The rear of a machine cabinet is closed by two hinged doors, and this is the one piece that serves for both: 120 a year.

Measure from the cabinet's middle plane and the frame's rear face. Each door fills a field from the middle plane to a corner leg 435 mm away, and 528 mm high between two rails. Both doors shut against a 40 mm wide post on the middle plane. Two weld-on hinges, 360 mm apart, have their axis 439 mm from the middle plane and 5 mm behind the rear face; their webs are 6 mm wide and reach 5 mm from the axis towards the door. A quarter-turn lock sits at mid-height, 50 mm from the middle plane. Its 22 mm threaded body has two flats 20 mm apart, and must not turn. A weld-on earthing tab, 6.3 mm wide, sits on the door's inner face at mid-height, 394 mm from the middle plane; a wire joins it to the cabinet's earth terminals.

The door carries only itself, and keeps fingers and dust from mains gear. It may stand up to 25 mm behind the frame.

A flat sheet of this size would flap and leave the hinges only a thin edge to be welded to. So the door is a pan: 1.5 mm DC01 steel, laser-cut, with all four edges folded 15 mm towards the frame. It weighs about 3 kg.

The face measures 433 x 526 mm, which leaves 1 mm all round in its field. The rim's free edge meets the post. On the other side the rim gives the 6 mm hinge webs a flat face to be welded to.

The folds have a 1.5 mm inside radius and stop 3 mm short of each corner, so that neighbouring flanges don't collide in the press brake. The lock's hole is 22.5 mm round with flats 20.2 mm apart, which keeps the body from turning. It lies 49 mm from the door's edge, well clear of the bend. Powder coating follows once the hinges and the earthing tab are on; the tab is masked, since its wire needs bare metal.

The part in CadQuery (millimetres):

```python
"""Door. A pan that shuts against the door post; it is hinged at +x.

The origin is the middle of the outer face, 217.5 from the cabinet's middle plane
and 15 behind the frame's rear face; +z points away from the frame.
"""

import cadquery as cq

WIDTH = 950
DECK_Z = 700
SILL_Z = 92
TUBE = 40
SHEET = 1.5
BEND_R = 1.5
INNER = WIDTH / 2 - TUBE
LEG_LENGTH = DECK_Z - TUBE - SILL_Z
PANEL_H = LEG_LENGTH - TUBE
DOOR = (INNER - 2, PANEL_H - 2, 15)
LOCK_AT = (50 - INNER / 2, 0)
LOCK_HOLE = (22.5, 20.2)  # the cut-out of a quarter-turn lock, round and across its flats


def folded(plane, span, depth, radius, thickness):
    """The section of a folded sheet, from its outside sizes."""
    x = span / 2
    return (
        cq.Workplane(plane)
        .moveTo(-x, -depth)
        .lineTo(-x, -radius)
        .tangentArcPoint((-x + radius, 0), relative=False)
        .lineTo(x - radius, 0)
        .tangentArcPoint((x, -radius), relative=False)
        .lineTo(x, -depth)
        .lineTo(x - thickness, -depth)
        .lineTo(x - thickness, -radius)
        .tangentArcPoint((x - radius, -thickness), relative=False)
        .lineTo(-x + radius, -thickness)
        .tangentArcPoint((-x + thickness, -radius), relative=False)
        .lineTo(-x + thickness, -depth)
        .close()
    )


(width, height, depth), relief = DOOR, BEND_R + SHEET
door = folded("XZ", width, depth, relief, SHEET).extrude(height / 2 - relief, both=True)
door = door.union(folded("YZ", height, depth, relief, SHEET).extrude(width / 2 - relief, both=True))

flats = cq.Workplane("XY").center(*LOCK_AT).rect(2 * LOCK_HOLE[0], LOCK_HOLE[1]).extrude(-SHEET)
lock = cq.Workplane("XY").center(*LOCK_AT).circle(LOCK_HOLE[0] / 2).extrude(-SHEET).intersect(flats)
door = door.cut(lock)

result = door
```
